A camera pod hangs in a fork on two short shafts, and this one also drives it. Distances run outward from the pod's middle, along the pan axis.
- Pod wall: 15 to 24.5 mm, with a 10 mm bore. An M3 set screw at 17.5 mm locks the shaft. The joint must be watertight and come apart for new seals.
- Fork: 12 mm shaft seal at 26.9 mm; 12 × 18 × 4 mm ball bearing from 29 to 33 mm, inner ring 13.9 mm across.
- The shaft goes in from outside, once the pod hangs in the fork.
- Driving idler: 44 teeth, module 0.5, at 22 mm centres, teeth from 33.5 to 38.4 mm. The cover's ceiling lies at 38.6 mm.
- Torque: 0.5 N m, 0.8 N m peak.
- Sewage outside the seals. No leads pass here. 200 a year.

Gear and shaft are one piece, which saves a key or pin in a space only 5.6 mm deep between bearing and cover. Centres of 22 mm with a 44-tooth idler give 44 teeth here too.

It enters from outside, so its diameters step down inward: 11.99 mm through bearing and seal, then 9.98 mm in the pod. A 13.6 mm collar, 0.5 mm thick, rests on the bearing's inner ring alone. The teeth start behind it and are 4.5 mm wide, which leaves 0.6 mm under the cover. At 0.8 N m they carry 0.8 / 0.011 = 73 N.

A groove of 8.4 mm root takes a 1 mm O-ring, squeezed 20 % in the pod's bore. The set screw bears on a flat sunk 0.6 mm, so its burr can't jam the shaft or cut the bore on the way out.

Stainless 303 turns cleanly and stands sewage if it is rinsed after use, but its sulphur makes it pit sooner than 304. So look at the 12 mm seat whenever the seals are changed, and replace a pitted shaft. The piece is turned, hobbed, and ground on its seats.

CAD program (CadQuery, mm):

```python
"""Pan gear."""

import math
import cadquery as cq

AXLE_BEARING = (12, 24, 6)
WHEEL_BEARING = (17, 30, 7)
FINE_MODULE = 0.5
PAN_TEETH = 44
ARM_FACE = 33
PAN_BEARING = (12, 18, 4)
TRUNNION_D = 10
TRUNNION_COLLAR_D = 13.6
TRUNNION_GROOVE_W = 1.5
TRUNNION_GROOVE_D = 8.4
TRUNNION_SEAL_Y = 22
TRUNNION_SET_Y, TRUNNION_FLAT, TRUNNION_FLAT_W = 17.5, 4.4, 3.4  # the set screw's place along the axis; its sunk flat's distance from the axis, and width
POD_W = 49
POD_ROOM = (30, 38, 6.5)
TIGHT_ON_SHAFT = (AXLE_BEARING, WHEEL_BEARING)  # pressed onto their shafts; the pan bearing isn't among them, so this shaft slides into it


def journal_d(bearing):
    """k5 for an inner ring that is pressed on, g6 for one that slides."""
    return round(bearing[0] + (0.006 if bearing in TIGHT_ON_SHAFT else -0.01), 3)


def half_section(*corners):
    """A turned piece's half section in XZ: corners (r, z), or (r, z, chamfer)."""
    points = []
    for before, corner, after in zip(corners[-1:] + corners, corners, corners[1:] + corners[:1]):
        here = cq.Vector(corner[0], corner[1])
        points += [here + (cq.Vector(n[0], n[1]) - here).normalized() * corner[2] for n in (before, after)] if corner[2:] else [here]
    return cq.Workplane("XZ").polyline(points).close()


def tooth_half_angle(module, teeth, r):
    """Half a 20 degree involute tooth at radius r, with 0.08 module of backlash."""
    pitch_r, pressure = module * teeth / 2, math.radians(20)
    roll = math.acos(min(pitch_r * math.cos(pressure) / r, 1))
    return (math.pi / 2 - 0.08) / teeth + math.tan(pressure) - pressure - math.tan(roll) + roll


def gear_outline(module, teeth, z):
    pitch_r, step = module * teeth / 2, 2 * math.pi / teeth
    root, foot, tip = pitch_r - 1.25 * module, pitch_r - module, pitch_r + module

    def at(r, side, k):
        a = k * step + side * tooth_half_angle(module, teeth, r)
        return r * math.cos(a), r * math.sin(a)

    outline = cq.Workplane("XY", origin=(0, 0, z)).moveTo(*at(foot, -1, 0))
    for k in range(teeth):
        outline = (
            outline.threePointArc(at(pitch_r, -1, k), at(tip, -1, k))
            .threePointArc(at(tip, 0, k), at(tip, 1, k))
            .threePointArc(at(pitch_r, 1, k), at(foot, 1, k))
            .threePointArc(at(root, 0, k + 0.5), at(foot, -1, (k + 1) % teeth))
        )
    return outline.close()


TRUNNION_SEATS = [(TRUNNION_D - 0.02, POD_ROOM[0] / 2, POD_W / 2), (journal_d(PAN_BEARING), POD_W / 2, ARM_FACE)]  # in the pod, in seal and bearing: diameter, from, to


def trunnion_pin(bore, end):
    pin, r, collar, root, wall = TRUNNION_SEATS[0][0] / 2, TRUNNION_SEATS[1][0] / 2, TRUNNION_COLLAR_D / 2, TRUNNION_GROOVE_D / 2, POD_ROOM[0] / 2
    low, high = TRUNNION_SEAL_Y - TRUNNION_GROOVE_W / 2, TRUNNION_SEAL_Y + TRUNNION_GROOVE_W / 2
    turned = half_section(
        (bore / 2, wall), (pin, wall, 0.4), (pin, low), (root, low), (root, high), (pin, high), (pin, POD_W / 2), (r, POD_W / 2, 0.3), (r, ARM_FACE),
        (collar, ARM_FACE), (collar, end), (bore / 2, end, 0.5) if bore else (0, end),
    ).revolve(360, (0, 0), (0, 1))
    flat = cq.Workplane("XY", origin=(TRUNNION_FLAT, 0, TRUNNION_SET_Y)).box(pin, TRUNNION_D, TRUNNION_FLAT_W, centered=(False, True, True))
    return turned.cut(flat)


result = trunnion_pin(0, ARM_FACE + 0.5).union(gear_outline(FINE_MODULE, PAN_TEETH, ARM_FACE + 0.5).extrude(4.5))
```
